Needed: the lower plate of a fork-shaped robot hand for 300 mm wafers. It closes air channels milled in the underside of the alumina blade bonded on top. Datum: the wrist axis at the plate's underside, x along the hand, in mm.

Blade, 1.5 thick: 56 wide from x 40 to 115, widening to 150 at 165, with a slot 90 wide from 295 to the tips at 480. Its channels are 4 wide. Three round cups, 18 across, at (260, 0) and (375, ±60), need a floor.

Below, a holder reaches to x 100. It feeds air at 3 bar through a 3.4 hole at (70, 0), sealed by an O-ring 12 across. M4 screws pass at x 52 and 88, y ±18.

The pair may be 3 thick. Weight bends it with 1 N m at x 100. It must stay flat and shed nothing. Make 20 a year.

The plate is alumina like the blade, so the bonded pair expands together and stays flat. It is cut from ceramic tape, fired and ground flat on both faces, which also gives the O-ring a smooth seat.

Its outline follows the blade's, so every channel is covered and there is no step at the edge. It is 1 mm thick, which brings the pair to 2.5.

That is enough. At x 100 the pair is 56 wide, with a modulus of 56 × 2.5² / 6 = 58 mm³, so 1 N m gives 17 MPa. Over a 4 mm channel the air stresses the plate with about 0.5 × 0.3 × (4 / 1)² = 2.4 MPa.

The only openings are the 3.4 air hole and four 4.5 holes for the screws. Channels and cups stay in the blade, so this piece is a plain flat plate.

CAD program (CadQuery, mm):

```python
"""Hand sole. x and y start at the wrist axis; z counts from the floor under the robot, so the underside lies at z 894."""

import cadquery as cq

HAND_L = 330
BLADE_Z = 894
SOLE_T = 1
BLADE_SCREW_CLEAR = 4.5
BLADE_SCREW_PITCH = 36
WAFER_D = 300
TINE_Y = 60
TINE_W = 30
HAND_PORT = (70, 0)
HAND_PORT_D = 3.4

inner, outer = TINE_Y - TINE_W / 2, TINE_Y + TINE_W / 2
tip = HAND_L + WAFER_D / 2

# One half of the fork: corners (x, y, radius)
half = [(40, 28, 3), (115, 28, 30), (165, outer, 30), (tip, outer, 12), (tip, inner, 12), (HAND_L - 35, inner, 40)]
corners = [(x, -y, r) for x, y, r in half] + half[::-1]

sole = (
    cq.Workplane("XY", origin=(0, 0, BLADE_Z))
    .polyline([(x, y) for x, y, r in corners])
    .close()
    .extrude(SOLE_T)
)
for x, y, r in corners:
    sole = sole.edges(cq.selectors.NearestToPointSelector((x, y, BLADE_Z + SOLE_T / 2))).fillet(r)

# The port, with the blade screws around it
result = (
    sole.faces(">Z")
    .workplane(origin=(*HAND_PORT, BLADE_Z))
    .hole(HAND_PORT_D)
    .rarray(BLADE_SCREW_PITCH, BLADE_SCREW_PITCH, 2, 2)
    .hole(BLADE_SCREW_CLEAR)
)
```
